A robot's welding torch has a live copper neck, 15 mm thick, that must be held in an earthed steel chuck without touching it, turning or sliding. From the chuck's inner shoulder, the chuck's bore is 22 mm wide and 30 mm deep, with a key face 9.5 mm from the axis over the first 25.5 mm; the copper has two flats, 12.5 mm apart, from 7 to 29 mm, and its 17 mm insulating sleeves end at the shoulder and begin again at 36 mm. The chuck is slit and clamps the bush with an M5 screw; an M5 set screw through its key face bears on the bush 4.5 mm from the shoulder. Allow for 50 N sideways at the wire's end, 125 mm off the neck's axis, and for 120 °C; 1,500 are made each year.

A loose bush in one piece could not reach into the copper's flats, and one in two halves would leave seams down to the live copper, so this one is moulded directly over it. The plastic fills the two flats, and the neck can neither turn nor slide. PBT with 30% glass insulates and stays stiff at 120 °C.

The torque is 50 × 0.125 = 6.3 N m. Carried by the flats alone, it presses the plastic with about 25 MPa at their edges, well within its strength.

The bush is 36 mm long and fills the whole gap between the sleeves, so no copper is bare; the last 6 mm stand out of the chuck. It measures just under 22 mm across, with a wall of 3.5 mm. A flat 9.5 mm from the axis and 26 mm long meets the chuck's key face and sets the torch's angle. There the wall is thinnest, 2 mm, and the chuck's earthed set screw presses on it with a flat end 3.5 mm across. At 2 N m the screw would push with 2 / (0.2 × 0.005) = 2,000 N, or 210 MPa, and could break through to the live copper. The clamp and the key face do the holding, so the set screw must be tightened to no more than 0.2 N m, which makes 21 MPa, and secured with thread lock.

The mould parts along the neck and shuts on the sleeves. The flat faces the direction of opening, and the ends slope by 2° for release.

CAD program (CadQuery, mm):

```python
"""Neck bush. The neck's axis is z, and the chuck's inner shoulder lies at z = 167."""

import cadquery as cq

PLAY = 0.04
CHUCK_FROM = 156
BUSH_D, BUSH_FROM, BUSH_TO, BUSH_DRAFT = 22, 167, 203, 0.2
CONDUCTOR_D, CONDUCTOR_BORE = 15, 9
GRIP_FLATS, GRIP_FROM, GRIP_TO, NECK_FLAT, NECK_FLAT_LONG = 12.5, 174, 196, 9.5, 26

inner, outer = CONDUCTOR_BORE / 2 + 0.5, (BUSH_D - PLAY) / 2
skin = (
    cq.Workplane("XZ")
    .polyline([
        (inner, BUSH_FROM),
        (outer, BUSH_FROM + BUSH_DRAFT),
        (outer, BUSH_TO - BUSH_DRAFT),
        (inner, BUSH_TO),
    ])
    .close()
    .revolve(360, (0, 0), (0, 1))
)

step = BUSH_FROM + NECK_FLAT_LONG
neck_flat = (
    cq.Workplane("XZ")
    .polyline([
        (-NECK_FLAT, CHUCK_FROM),
        (-NECK_FLAT, step),
        (-BUSH_D, step + 1),
        (-BUSH_D, CHUCK_FROM),
    ])
    .close()
    .extrude(BUSH_D, both=True)
)

grips = (
    cq.Workplane("XY", origin=(0, 0, GRIP_FROM))
    .pushPoints([(way * (GRIP_FLATS / 2 + 2), 0) for way in (-1, 1)])
    .rect(4, CONDUCTOR_D)
    .extrude(GRIP_TO - GRIP_FROM)
)
neck = (
    cq.Workplane("XY", origin=(0, 0, CHUCK_FROM))
    .circle(CONDUCTOR_D / 2)
    .extrude(BUSH_TO + 10 - CHUCK_FROM)
    .cut(grips)
)

result = skin.cut(neck_flat).cut(neck)
```
